Behind a toy drone's camera this half shell closes the housing, lets the leads out and gets rid of 1.1 W of heat, with propeller wash around it in flight. Taking the ball's centre as datum, x along the tilt axis, z up and y to the rear, it meets a 20 mm radius front half at y = 0, whose 3.06 mm spigots stand 0.8 mm proud at (6, -11) and (-6, 11) with pilots for 1.4 mm screws, heads 2.7 mm wide. Both halves share 4 mm trunnions that reach in to x = ±13.9 from cheeks at ±16.2, each with a 4 x 1 mm O-ring; 2.4 mm lugs 9.8 mm above the axis, which reach in to x = ±14.9, must stop the camera at 60 degrees down against 0.34 N m. A plug of 5.5 x 2.95 mm, measured over its key, has to pass through the back, and 100,000 are wanted yearly.

Heat is the hard part. Two rows of four slots, above and below the leads, let the wash pass through the ball. They are about 2 mm wide, narrow enough to keep fingers out, and narrow inward by 1 degree a side, so the mould forms them along its draw. I estimate that they take the module from about 91 to 74 °C in hover; a sample must confirm it.

The rest is a half ball of 20 mm radius in injection-moulded ABS, 0.9 mm thick. Half-round bearings and O-ring seats lie open at the joint. The lug's slot runs 60 degrees round from the joint and its end is the stop.

Two tubes from the back sink the screw heads and leave a 0.9 mm floor under them. Their 3.2 mm recesses fit over the spigots. A 5.9 x 3.3 mm slot at the centre lets the plug through.

CAD program (CadQuery, mm):

```python
"""Ball rear."""

import math
import cadquery as cq

WALL = 0.9
DRAFT = 1.0  # degrees, on bosses, ribs and pins
SMALL_CLEAR = 1.6
SMALL_COUNTERBORE = 3.0
SMALL_BOSS = 3.1
BALL_R = 20
BALL_FLAT = 16
BALL_TILT = 6
TILT_RANGE = 66
TRUNNION_D, TRUNNION_END = 4, 13.9
LUG_RADIUS, TILT_LUG_D, TILT_LUG_END, LUG_PLAY = 9.8, 2.4, 14.9, 0.2  # a lug on each cheek runs in a slot of the ball: 0.34 N m at a stop is 17 N on each
RING_SEAT_D = 5.6
RING_SEAT_DEPTH = 1.05
BALL_SCREWS = [(6, -11), (-6, 11)]  # x and z
LEAD_SLOT = (5.9, 3.3)  # passes the camera's plug
BALL_VENTS, BALL_VENT_X, BALL_VENT_PITCH, BALL_VENT_WIDTH = 4, -1.1, 3.6, 2.4  # in each row
BALL_VENT_FOOT, BALL_VENT_ANGLE = 6, 65  # where a slot starts and ends, from the lens's axis


def tan(degrees):
    return math.tan(math.radians(degrees))


def ball_post(x, z, root, tip, d, draft=DRAFT):
    """A round boss or pin along y, d across at its tip and drafted toward its root."""
    height = abs(tip - root)
    start, along = cq.Vector(x, root, z), cq.Vector(0, tip - root, 0)
    if draft:
        return cq.Solid.makeCone(d / 2 + height * tan(draft), d / 2, height, start, along)
    return cq.Solid.makeCylinder(d / 2, height, start, along)


def rib(x0, x1, z0, z1, root, tip, draft=DRAFT):
    """A rib, pad or window along y, of these sizes at its tip and drafted toward its root."""
    height = abs(tip - root)
    grow = height * tan(draft)
    plane = cq.Plane(origin=((x0 + x1) / 2, root, (z0 + z1) / 2), xDir=(1, 0, 0), normal=(0, tip - root, 0))
    return (
        cq.Workplane(plane)
        .rect(abs(x1 - x0) + 2 * grow, abs(z1 - z0) + 2 * grow)
        .extrude(height, taper=draft)
    )


def make_ball(wall):
    """The solid rear half of the ball; with a wall, the room inside."""
    radius = BALL_R - wall
    middle = radius * math.sqrt(0.5)
    flat, reach = BALL_FLAT - wall, BALL_R + 1
    lean = reach * tan(DRAFT)
    flats = (
        cq.Workplane("XY")
        .polyline([(-flat - lean, -reach), (flat + lean, -reach), (flat - lean, reach), (-flat + lean, reach)])
        .close()
        .extrude(reach, both=True)
    )
    return (
        cq.Workplane("XY")
        .moveTo(radius, 0)
        .threePointArc((middle, middle), (0, radius))
        .lineTo(0, 0)
        .close()
        .revolve(360, (0, 0, 0), (0, 1, 0))
        .intersect(flats)
    )


def tilt_slots():
    """The way of the cheeks' lugs through the flats, open toward the seam; its far end is a stop of the tilt."""
    last = math.radians(TILT_RANGE - BALL_TILT)
    out, on = cq.Vector(math.sin(last), math.cos(last)), cq.Vector(math.cos(last), -math.sin(last))
    reach, stop = TILT_LUG_D / 2 + LUG_PLAY, on * (TILT_LUG_D / 2 + 0.01)
    radius = LUG_RADIUS + reach
    far, near = out * math.sqrt(radius**2 - stop.Length**2) + stop, out * (LUG_RADIUS - 0.7) + stop
    middle = (cq.Vector(0, radius) + far).normalized() * radius
    return (
        cq.Workplane("YZ")
        .workplane(offset=TILT_LUG_END - 0.3)
        .moveTo(0, radius)
        .threePointArc((middle.x, middle.y), (far.x, far.y))
        .lineTo(near.x, near.y)
        .lineTo(0, near.y - near.x * tan(DRAFT))
        .close()
        .extrude(BALL_FLAT + 0.5 - TILT_LUG_END)
        .mirror("YZ", union=True)
    )


def make_ball_hollow():
    hollow = make_ball(WALL)
    for x in (1, -1):
        hollow = hollow.cut(rib(x * (BALL_FLAT - 0.5), x * TRUNNION_END, -3.8, 3.8, BALL_R, 0, 0.6))
    for x, z in BALL_SCREWS:
        hollow = hollow.cut(ball_post(x, z, BALL_R, 0, SMALL_COUNTERBORE + 2 * WALL, 0.6))
    for x, z in BALL_SCREWS:
        hollow = hollow.union(cq.Workplane(obj=ball_post(x, z, 0, 0.8, SMALL_BOSS + 0.1, 0)))
    hollow = hollow.union(tilt_slots())
    hollow = hollow.union(cq.Workplane("YZ").circle(TRUNNION_D / 2 + 0.1).extrude(BALL_FLAT + 1, both=True))
    for x in (BALL_FLAT, -BALL_FLAT):
        hollow = hollow.union(
            cq.Workplane("YZ", origin=(x, 0, 0)).circle(RING_SEAT_D / 2).extrude(RING_SEAT_DEPTH, both=True)
        )
    return hollow


def lead_slot():
    x, z = LEAD_SLOT
    return rib(-x / 2, x / 2, -z / 2, z / 2, BALL_R + 1, BALL_R - 2)


def ball_vents():
    """Two rows of slots in the rear half, above and below the leads, let the rotors' wash through to cool the module."""
    inside, outside = BALL_R / 4, BALL_R + 1
    sections = []
    for y in (inside, outside):
        less = (outside - y) * tan(DRAFT)
        foot, end = BALL_VENT_FOOT + less, y * tan(BALL_VENT_ANGLE)
        section = cq.Sketch().rect(BALL_VENT_WIDTH - 2 * less, end - foot).vertices().fillet(WALL / 2).reset()
        sections.append(section.moved(cq.Location(cq.Vector(0, (foot + end) / 2, -y))))
    slot = cq.Workplane("XZ").placeSketch(*sections).loft(ruled=True)
    return [
        slot.translate((BALL_VENT_X + k * BALL_VENT_PITCH, 0, 0)).rotate((0, 0, 0), (0, 1, 0), turn)
        for turn in (0, 180)
        for k in range(BALL_VENTS)
    ]


half = make_ball(0).cut(make_ball_hollow())
for x, z in BALL_SCREWS:
    half = half.cut(ball_post(x, z, BALL_R, 0.8 + WALL, SMALL_COUNTERBORE, 0.6))
    half = half.cut(ball_post(x, z, 3, 0.8, SMALL_CLEAR, 0))
half = half.cut(lead_slot())
for vent in ball_vents():
    half = half.cut(vent)

result = half
```
